- Makes the rotor of a small slip ring turn with a tracker's head, so that its wires never have to pull it round.
- Datum: the slip ring's axis and its upper face.
- Rotor stub: 5 mm diameter, with two flats 4 mm apart from 0.5 to 3 mm above the face.
- The head offers one M3 threaded pillar, 27 mm from the axis, its top 1 mm above the face.
- A 25 mm collar, level with the face, turns relative to this piece.
- The slip ring's bearings are tiny and must not be loaded sideways. A few degrees of lag do no harm.
- It goes on last, from above.
- Dry, closed housing; negligible torque; 300 a year.

A flat strip with a slot in its end is enough: the torque is only the slip ring's friction. It is laser-cut from 1.21 mm stainless 304 sheet, stiff over this length and in no need of a coating.

Lying on the pillar, it occupies 1 to 2.2 mm above the slip ring's face. That is within the height of the flats and 1 mm clear of the collar below.

The slot is 4.3 mm wide for flats 4 mm apart. This play, and the slot's open end, let the stub find its own centre, so a pillar slightly out of place doesn't push on the bearings. The strip is 8 mm wide, which leaves prongs of 1.85 mm. A 3.4 mm hole at 27 mm takes the M3 screw.

CAD program (build123d, mm):

```python
"""Slip ring fork. Turns the slip ring's rotor with the head, loosely by its flats, so that the wires carry no torque.

The origin is on the slip ring's axis, at the strip's underside, 1 mm above the slip ring's upper face."""

from build123d import *

CLEAR = {2: 2.2, 3: 3.4, 4: 4.5, 5: 5.5, 6: 6.6, 8: 9, 10: 11}
GEAR_BACK_PCD = 54
SLIP_STUB_D = 5
SLIP_FLATS = 4
FORK_W = 8
FORK_T = 1.21
FORK_PLAY = 0.3
FORK_SCREW = (GEAR_BACK_PCD / 2, 0)

with BuildPart() as fork:
    with BuildSketch():
        with Locations((-SLIP_STUB_D / 2 - 1, 0)):
            RectangleRounded(FORK_SCREW[0] + FORK_W, FORK_W, 0.8, align=(Align.MIN, Align.CENTER))
        with Locations((-SLIP_STUB_D / 2, 0)):
            SlotOverall(2 * SLIP_STUB_D + 4, SLIP_FLATS + FORK_PLAY, mode=Mode.SUBTRACT)
        with Locations(FORK_SCREW):
            Circle(CLEAR[3] / 2, mode=Mode.SUBTRACT)
    extrude(amount=FORK_T)

result = fork.part
```
